So that people see the edge of a white tray that sticks out at hip height from a hospital robot, its right half gets a coloured marking all round the outer wall. That wall is 43 mm high below the rim, leans in by 3° toward the top, and at its foot reaches 197 mm to the side of the centre plane and 275 mm before and behind the middle, with 30 mm corners; the top 6 mm are rounded, and another half tray meets this one at the centre plane. Wet cloths with disinfectant rub over it every day, and 20 are needed a year.

The marking must be bright, thin enough not to catch a cloth, and cheap at 20 a year. Painting a stripe means masking a curved wall, so I cut a strip from red adhesive PET film. PET takes daily wiping with dilute disinfectant.

- **Height:** 16 mm, from 16 to 32 mm below the rim. That keeps it on the flat of the wall, 10 mm under the rounded edge and 11 mm above the foot, where film would lift first.
- **Thickness:** 0.5 mm, on a thin layer of adhesive. It bends easily round the 30 mm corners.
- **Length:** about 910 mm in one piece, along the front, the side and the back, so there is no joint at a corner. Because the wall leans in, I don't cut it straight: laid flat, the strip turns by 6° toward its upper edge at each corner. A straight strip, level along the side, would sink about 20 mm by its ends and run off the wall's foot.
- **Ends:** each stops 1 mm short of the centre plane, so that the tray halves can part without tearing it.

CAD program (build123d, mm):

```python
"""Right tray band."""

import functools
from build123d import *

SEAM = 1
TRAY_BAND = (-32, -16)
BAND_T, BAND_GLUE = 0.5, 0.05
TRAY_X = 197
TRAY_Y = 275
TRAY_H = 47
TRAY_CORNER = 30
TRAY_DRAFT = 3
TRAY_BOTTOM = 4
TRAY_SKIRT = TRAY_H - TRAY_BOTTOM
RIM_W = 14
RIDGE = (-50, -20)
CUT = Mode.SUBTRACT


def drafted(half_x, front, rear, low, height, angle, corners):
    """A block that narrows upward, its front and rear corners rounded by the two radii."""
    with BuildPart() as block:
        with BuildSketch(Plane.XY.offset(low)):
            with Locations((0, (front + rear) / 2)):
                Rectangle(2 * half_x, rear - front)
        extrude(amount=height)
        draft(block.faces().filter_by(Axis.Z, reverse=True), Plane.XY.offset(low), angle)
        for end, radius in zip((0, -1), corners):
            fillet(block.edges().filter_by(lambda e: abs(e.tangent_at().Z) > 0.9).group_by(Axis.Y)[end], radius)
    return block.part


def region(x0, x1, y0, y1, z0, z1):
    return Solid.make_box(x1 - x0, y1 - y0, z1 - z0, Plane((x0, y0, z0)))


def band(half_x, front, rear, low, angle, corners, heights):
    """A closed loop of adhesive film round a drafted block, between two heights."""
    skins = [drafted(half_x + out, front - out, rear + out, low, heights[1] - low + 5, angle, [r + out for r in corners]) for out in (BAND_GLUE + BAND_T, BAND_GLUE)]
    with BuildPart() as loop:
        add(skins[0])
        add(skins[1], mode=CUT)
        add(region(-300, 300, -300, 300, *heights), mode=Mode.INTERSECT)
    return loop.part


TRAY_FORM = (-TRAY_Y, TRAY_CORNER, ((RIM_W - TRAY_Y, RIDGE[0]), (RIDGE[1], TRAY_Y - RIM_W)))


def tray_band(form, front_start):
    front, corner, _ = form
    with BuildPart() as strip:
        add(band(TRAY_X, front, TRAY_Y, -TRAY_SKIRT, TRAY_DRAFT, [corner, TRAY_CORNER], TRAY_BAND))
        add(region(-300, SEAM, -300, 300, -TRAY_H, 0), mode=CUT)
        add(region(-300, front_start, -300, front + 10, -TRAY_H, 0), mode=CUT)
    return strip.part


@functools.cache
def make_right_tray_band():
    return tray_band(TRAY_FORM, SEAM)


result = make_right_tray_band()
```
